This conductor joins a cabinet wire to a transformer winding in a plastic terminal 6.5 mm wide inside. It carries 2.1 A at most.

Datum: the clamping screw's axis, at the face the wire is pressed against. The M3 screw bears on the opposite face, and a steel cage pulls the wire up with 830 N. The cage, 5 mm long, has a window 3.3 mm wide that reaches 1.2 mm up. The housing can support you from 2.65 mm in front of the axis.

Behind the axis, a plastic wall from 3.9 to 4.9 mm stops the wire's end.  The winding's lead, at one terminal two 0.9 mm wires, is soldered in a chamber open below, which begins 8.8 mm down and runs from 5.3 mm in front to 4.6 mm behind. Keep 5.5 mm from the earthed core, 15.5 mm behind the axis. Quantity: 200,000 a year.

The tongue, an anvil for the wire, is 3 mm wide and 1 mm thick, which fits the cage's window with 0.15 mm each side. It runs 3.4 mm ahead of the axis, so its tip rests about 0.75 mm into the housing. Behind the cage the strip widens to 5.8 mm and turns down at 5 mm, just clear of the wire stop. Held in the housing, this wide leg keeps the screw from twisting the bar. Its back is 9.5 mm from the core.

A straight lug would run into the plastic behind the chamber. Bent forward at 45°, it brings its eye almost under the screw's axis. The eye is 2.6 x 1.4 mm, so two 0.9 mm wires hook through. Beside it 2.2 mm² remains, for 2.1/2.2 = 0.95 A/mm².

Brass C260 bends well at a radius of one thickness. At 200,000 a year it is blanked and bent from strip, then tinned for soldering.

The part in CadQuery (millimetres):

```python
"""Current bar."""

import math

import cadquery as cq

BAR_T = 1
BAR_R = 1
BAR_W = 3
TIP_Y = -3.4
LEG_Y, LEG_W, SHOULDER_Y, SHOULDER_Z, KNEE_Z = 5, 5.8, 3, -5.5, -7.2
LUG_W, LUG_L, LUG_ANGLE, EYE, EYE_AT = 3.6, 9, 45, (2.6, 1.4), 6.6
SIN, COS = math.sin(math.radians(LUG_ANGLE)), math.cos(math.radians(LUG_ANGLE))
# the solder lug's upper face; it runs toward -y
LUG = cq.Plane(origin=(0, LEG_Y, KNEE_Z), xDir=(1, 0, 0), normal=(0, -COS, SIN))


def bent_strip(inner, outer, width):
    """A strip between two three-point lines, with its bend rounded."""
    return (
        cq.Workplane("YZ")
        .polyline(inner + outer[::-1])
        .close()
        .extrude(width / 2, both=True)
        .edges(cq.selectors.NearestToPointSelector((0, *inner[1])))
        .fillet(BAR_R)
        .edges(cq.selectors.NearestToPointSelector((0, *outer[1])))
        .fillet(BAR_R + BAR_T)
    )


def bar_line():
    """The bar's inner face: tongue, shoulder, corner, shoulder, knee and the lug's tip."""
    tip = (LEG_Y - LUG_L * SIN, KNEE_Z - LUG_L * COS)
    return [(TIP_Y, 0), (SHOULDER_Y, 0), (LEG_Y, 0), (LEG_Y, SHOULDER_Z), (LEG_Y, KNEE_Z), tip]


def outer_line():
    """The bar's outer face, point for point along the inner one."""
    tip_y, tip_z = bar_line()[-1]
    back = LEG_Y + BAR_T
    knee_z = KNEE_Z - BAR_T * math.tan(math.radians(LUG_ANGLE / 2))
    return [
        (TIP_Y, BAR_T),
        (SHOULDER_Y, BAR_T),
        (back, BAR_T),
        (back, SHOULDER_Z),
        (back, knee_z),
        (tip_y + BAR_T * COS, tip_z - BAR_T * SIN),
    ]


line, outer = bar_line(), outer_line()
tongue = bent_strip([line[0], *line[2:4]], [outer[0], *outer[2:4]], BAR_W)
shoulders = bent_strip(line[1:4], outer[1:4], LEG_W)
lug = bent_strip(line[3:], outer[3:], LUG_W)

# eye that the winding's lead is hooked through
eye = cq.Workplane(LUG).center(0, -EYE_AT).slot2D(*EYE, angle=90).extrude(-BAR_T)

result = tongue.union(shoulders).union(lug).cut(eye)
```
